Carries the two folding blades of a 600 mm drone propeller on its motor.

- Datum: the motor's flat top at z 0, on the shaft's axis.
- Motor: an 18 mm pilot, 4 mm high; a 15 mm shaft head up to z 6; four M3 threads on a 26 mm circle.
- Blades: each swings on an upright 10 mm pivot, 21 mm from the axis. Blade and washers stack 9.8 mm high. The lowest washer is 18 mm across with a 12.1 mm bore; the blade's middle lies 4.5 mm above the stack's foot.
- Above the stack, a plate 2.5 mm thick with two 6.1 mm holes joins the pivots; M4 x 10 screws hold it.
- Loads at 6,200 rpm: 2.1 kN outward and 59 N upward per blade, 3 N m of torque.
- Outdoors, with spray. 18,000 a year.

The outward pull governs. Taken by a pivot alone, 2.1 kN x 4.5 mm is 9.5 N m on a 10 mm post, or about 97 MPa, and it returns with every flight. Forged 7075-T6 bears that with a wide margin and lets posts and plate be one piece, with no pressed pins to work loose.

The plate is a 37 mm disc with 24 mm wide ends, 6.5 mm thick. Beside the bore it has 19 x 6.5 mm of metal, so the pull alone makes 17 MPa there. It acts 8.25 mm above the plate's middle, which adds at most 17 N m on 134 mm³, or 130 MPa, if the joining plate took none of it.

The posts are milled after forging, with a 1 mm radius at the root; the lowest washer's wide bore clears it. They stand on pads 0.5 mm proud. Their 6 mm tips locate the joining plate, which then helps to hold them upright.

The 18.03 mm bore centres the hub on the pilot. The M3 heads are sunk, so the blades swing clear over them.

The model, in CadQuery:

```python
"""Propeller hub. Stands on z = 0; the blades swing on its two posts."""

import math
import cadquery as cq

LEAD_IN = 0.4
BOLT_HOLE = 3.2
BELL_TOP = 46
BELL_PILOT_D = 18
PIVOT_R = 21
POST_D = 10
HUB_D, HUB_W, HUB_T, HUB_SCREW_R, HUB_SCREW_SINK = 37, 24, 7, 13, 2
HUB_BORE, HUB_SINK_D, HUB_PAD_D, HUB_PAD_H = BELL_PILOT_D + 0.03, 6.2, 19, 0.5
POST_FILLET, POST_TIP_D, POST_TIP_H, POST_THREAD_L = 1, 6, 2.3, 11  # the tips locate the tie plate
BLADE_ROOT_T = 8
BLADE_WASHER = (12.1, 18, 0.5)
SHIM = (10.1, 16, 0.5)
WAVE_H = 0.8
BLADE_Z = BELL_TOP + HUB_T + BLADE_WASHER[2] + BLADE_ROOT_T / 2
TIE_Z = BLADE_Z + BLADE_ROOT_T / 2 + SHIM[2] + WAVE_H


def tapped(d, pitch, mouth, floor):
    """A blind thread along z from mouth to floor; the drill goes two pitches further."""
    down, core = math.copysign(1, floor - mouth), (d - pitch) / 2
    return (
        cq.Workplane("XZ")
        .polyline([
            (0, mouth),
            (d / 2, mouth),
            (d / 2, floor),
            (core, floor),
            (core, floor + down * 2 * pitch),
            (0, floor + down * (2 * pitch + 0.6 * core)),
        ])
        .close()
        .revolve(360, (0, 0, 0), (0, 1, 0))
    )


PIVOTS = [(PIVOT_R, 0), (-PIVOT_R, 0)]

shoulder, deck = TIE_Z - BELL_TOP, HUB_T - HUB_PAD_H
top = shoulder + POST_TIP_H

# The waist fillets touch the arms at (fillet_x, arm_y) and the round middle at (waist_x, waist_y)
waist_fillet = 4
hub_r, arm_y = HUB_D / 2, HUB_W / 2
fillet_y = arm_y + waist_fillet
fillet_x = math.sqrt((hub_r + waist_fillet) ** 2 - fillet_y**2)
waist_x = fillet_x * hub_r / (hub_r + waist_fillet)
waist_y = fillet_y * hub_r / (hub_r + waist_fillet)

plan = (
    cq.Workplane("XY")
    .moveTo(fillet_x, -arm_y)
    .lineTo(PIVOT_R, -arm_y)
    .threePointArc((PIVOT_R + arm_y, 0), (PIVOT_R, arm_y))
    .lineTo(fillet_x, arm_y)
    .tangentArcPoint((waist_x, waist_y), relative=False)
    .threePointArc((0, hub_r), (-waist_x, waist_y))
    .tangentArcPoint((-fillet_x, arm_y), relative=False)
    .lineTo(-PIVOT_R, arm_y)
    .threePointArc((-PIVOT_R - arm_y, 0), (-PIVOT_R, -arm_y))
    .lineTo(-fillet_x, -arm_y)
    .tangentArcPoint((-waist_x, -waist_y), relative=False)
    .threePointArc((0, -hub_r), (waist_x, -waist_y))
    .tangentArcPoint((fillet_x, -arm_y), relative=False)
    .close()
)

post = (
    cq.Workplane("XZ")
    .moveTo(0, deck - 1)
    .lineTo(HUB_PAD_D / 2 + HUB_PAD_H + 1, deck - 1)
    .lineTo(HUB_PAD_D / 2, HUB_T)
    .lineTo(POST_D / 2 + POST_FILLET, HUB_T)
    .tangentArcPoint((POST_D / 2, HUB_T + POST_FILLET), relative=False)
    .lineTo(POST_D / 2, shoulder)
    .lineTo(POST_TIP_D / 2, shoulder)
    .lineTo(POST_TIP_D / 2, top)
    .lineTo(0, top)
    .close()
    .revolve(360, (0, 0, 0), (0, 1, 0))
)

hub = plan.extrude(deck, taper=4)
thread = tapped(4, 0.7, top, top - POST_THREAD_L)
for x, y in PIVOTS:
    hub = hub.union(post.translate((x, y, 0))).cut(thread.translate((x, y, 0)))

hub = (
    hub.copyWorkplane(cq.Workplane("XY", origin=(0, 0, HUB_T)))
    .hole(HUB_BORE)
    .faces("<Z")
    .edges(cq.selectors.NearestToPointSelector((0, 0, 0)))
    .chamfer(LEAD_IN)
)
hub = (
    hub.copyWorkplane(cq.Workplane("XY", origin=(0, 0, HUB_T)))
    .polarArray(HUB_SCREW_R, 45, 360, 4)
    .cboreHole(BOLT_HOLE, HUB_SINK_D, HUB_SCREW_SINK)
)

result = hub
```
